Stacked 90 mm long, these sheets carry the magnets of a ten-pole servo rotor and pass 19.11 N m, in both directions, to a shaft 32.94 mm across with a keyway 5 mm wide whose floor lies 14.5 mm from the axis. The magnets have flat bases 12.5 mm wide, are 3.5 mm thick and must end at 25 mm radius; one pole has to line up with the keyway, because the encoder is set by it. The flux stands still relative to this iron, the speed reaches 5000 rpm, and 10,000 rotors a year use 1.8 million sheets.

With steady flux there is little to gain from thin sheet, so M400-50A at 0.5 mm does, and it means fewer strokes for each stack. A compound die cuts bore and outline together and keeps the magnet seats true to the shaft.

The outline has ten flats 21.5 mm from the axis, which puts the magnets' tops at 25 mm. Between flats a rib 0.7 mm high spaces the magnets; each seat is 12.7 mm wide, 0.1 mm of play a side. The bore is 33 mm, leaving 5 mm of iron under the middle of each magnet for the flux to cross to the next pole. A key 4.9 mm wide is part of the sheet and points inward on a pole's centreline. It clears the keyway floor by 0.3 mm, and adhesive in that play and in the bore takes up backlash when the torque reverses.

CAD program (CadQuery, mm):

```python
"""Rotor lamination."""

import math

import cadquery as cq

ROTOR_SHEET_T = 0.5
POLES = 10
CORE_FLAT = 21.5
CORE_RIB_H = 0.7
CORE_R = 0.25
MAGNET_W = 12.5
MAGNET_PLAY = 0.2
CORE_BORE = 33
CORE_KEY_W = 5
CORE_KEY_FLOOR = 14.5
CORE_KEY_PLAY = 0.1


def turned(x, y, angle):
    a = math.radians(angle)
    return x * math.cos(a) - y * math.sin(a), x * math.sin(a) + y * math.cos(a)


def core_outline():
    """Ten flats with a rib between each two, which spaces the magnets."""
    seat, rib = (MAGNET_W + MAGNET_PLAY) / 2, CORE_FLAT + CORE_RIB_H
    pole = [(rib, -seat), (CORE_FLAT, -seat), (CORE_FLAT, seat), (rib, seat)]
    return [turned(x, y, 360 / POLES * k) for k in range(POLES) for x, y in pole]


key = (
    cq.Workplane("XY")
    .box(CORE_KEY_W, CORE_KEY_W - CORE_KEY_PLAY, ROTOR_SHEET_T, centered=(False, True, False))
    .edges("|Z")
    .fillet(2 * CORE_R)
    .translate((CORE_KEY_FLOOR + 3 * CORE_KEY_PLAY, 0, 0))
)

lamination = (
    cq.Workplane("XY")
    .polyline(core_outline())
    .close()
    .extrude(ROTOR_SHEET_T)
    .edges("|Z")
    .fillet(CORE_R)
    .faces(">Z")
    .workplane(origin=(0, 0, 0))
    .hole(CORE_BORE)
    .union(key)
)

result = lamination
```
